- Upper arm of a spot welding gun. It carries tip force and weld current from a rocker to the electrode holder.
- Datum: the point where the electrodes meet; x toward the tips, y up.
- The rocker has a flat pocket from y = 99.8 to 195.2, with seven M12: one at (−512, 147.5) and six on Ø70 round it.
- The holder, Ø28, enters at (−73, 95), sloping 10° down toward the tips. It sits 54 mm deep and must be replaceable.
- Behind it a brass water head fills the same bore to 102 mm depth. Its two hose nipples leave sideways, 66 and 91 mm from the mouth.
- Force at the tips: 3.6 kN upward, at every weld.
- A hose clip needs an M6 thread about halfway along.
- Keep it light. 400 a year.

The arm must be stiff, light and conductive. Copper would conduct better but weigh three times as much, so I mill it from 40 mm plate of 7075-T6 and nickel-plate it for its current joints.

The heel is 95 mm high and fits the rocker's pocket, whose flanks back up the seven screws. From there the arm deepens and then tapers toward the tips, as the bending moment does. The upper edge is milled down from both sides to a 16 mm rib, and four Ø40 windows lighten the middle. At the rearmost window the moment is 3.6 × 0.382 = 1.4 kNm, and the stress about 30 MPa.

The holder's bore is reamed. A 2 mm slit above it and five M6 screws across the slit make a clamp, which grips for current and force yet releases the holder. Two Ø18 openings in one side let the water nipples out.

The part in CadQuery (millimetres):

```python
"""Moving jaw. z counts from the side where the water nipples leave, so the electrodes meet at z = 20."""

import math
import cadquery as cq


def polar(r, angle, centre=(0, 0)):
    return (centre[0] + r * math.cos(math.radians(angle)), centre[1] + r * math.sin(math.radians(angle)))


def ring(circle, count, start=0, centre=(0, 0)):
    return [polar(circle / 2, start + 360 * k / count, centre) for k in range(count)]


def rounded(points, z=0):
    """An outline through corners (x, y, r), anticlockwise, each rounded by its r."""
    corners, arcs = [cq.Vector(x, y, 0) for x, y, _ in points], []
    for k, (_, _, r) in enumerate(points):
        a = (corners[k] - corners[k - 1]).normalized()
        b = (corners[(k + 1) % len(corners)] - corners[k]).normalized()
        tangent = r * math.tan(a.getAngle(b) / 2)
        arcs.append((corners[k] - a * tangent, corners[k] + b * tangent))
    outline = cq.Workplane("XY", origin=(0, 0, z)).moveTo(arcs[0][1].x, arcs[0][1].y)
    for start, end in arcs[1:] + arcs[:1]:
        outline = outline.lineTo(start.x, start.y).tangentArcPoint((end.x, end.y), relative=False)
    return outline.close()


def drill_point(d, angle):
    return d / 2 / math.tan(math.radians(angle / 2))


JAW_THICK = 40
JAW = [(-580, 100, 3), (-430, 100, 60), (-310, 107, 200), (-185, 87, 200), (-77.6, 69, 3), (-66.3, 133, 5), (-165, 160, 80), (-240, 198, 80),
       (-310, 227, 90), (-410, 217, 30), (-438, 195, 12), (-580, 195, 3)]
JAW_RIB, JAW_RIB_SUNK = [(-452, 192, 11), (-310, 188, 200), (-130, 152, 11), (-130, 245, 11), (-452, 245, 11)], 12
JAW_WINDOWS = [(-382, 160), (-323, 157), (-263, 147), (-204, 130)]
JAW_MIDDLE = 147.5
JAW_BOLTS = [(-512, JAW_MIDDLE)] + ring(70, 6, centre=(-512, JAW_MIDDLE))
HOLDER_D = 28
HOLDER_SLOPE = 10
HOLDER_EXIT = (-73, 95)
# x runs out along the holder, y across it
JAW_SOCKET = cq.Plane((*HOLDER_EXIT, JAW_THICK / 2), (*polar(1, -HOLDER_SLOPE), 0), (0, 0, 1))
JAW_CLAMP = [(-z, 27) for z in range(9, 74, 16)]
SLIT, SLIT_SAW = 2, 100
SLIT_PATH = (56, -36)
WATER_PORTS = [(-66, 0), (-91, 0)]
JAW_BORE = 102
CLIP_HOLE = (-353, 145, 0)  # M6; the clip keeps the cooling hoses out of the throat

jaw = (
    rounded(JAW).extrude(JAW_THICK)
    .faces(">Z").workplane(origin=(0, 0, 0))
    .pushPoints(JAW_WINDOWS).hole(40)
    .pushPoints(JAW_BOLTS).hole(13.5)
)
for z in (0, JAW_THICK - JAW_RIB_SUNK):
    jaw = jaw.cut(rounded(JAW_RIB, z).extrude(JAW_RIB_SUNK))

clamp_holes = cq.Workplane(JAW_SOCKET).pushPoints(JAW_CLAMP).circle(6.6 / 2).extrude(JAW_THICK, both=True)
ports = cq.Workplane(JAW_SOCKET).pushPoints(WATER_PORTS).circle(18 / 2).extrude(-JAW_THICK / 2)
slit = (
    cq.Workplane(JAW_SOCKET)
    .center(sum(SLIT_PATH) / 2, SLIT_SAW / 2 + 4)
    .slot2D(SLIT_PATH[0] - SLIT_PATH[1] + SLIT_SAW, SLIT_SAW)
    .extrude(SLIT / 2, both=True)
)

# tapped hole: thread 11 deep, drilled 14 deep
clip_hole = (
    cq.Workplane("XZ", origin=CLIP_HOLE)
    .polyline([(0, -1), (3, -1), (3, 11), (2.5, 11), (2.5, 14), (0, 14 + drill_point(5, 140))])
    .close()
    .revolve(360, (0, 0, 0), (0, 1, 0))
)

# reamed bore, drilled 0.2 smaller
drill = HOLDER_D - 0.2
bore = (
    cq.Workplane(JAW_SOCKET)
    .polyline([(1, 0), (1, HOLDER_D / 2), (-JAW_BORE, HOLDER_D / 2), (-JAW_BORE, drill / 2), (-JAW_BORE - drill_point(drill, 118), 0)])
    .close()
    .revolve(360, (0, 0, 0), (1, 0, 0))
)

result = jaw.cut(clamp_holes).cut(ports).cut(slit).cut(clip_hole).cut(bore)
```
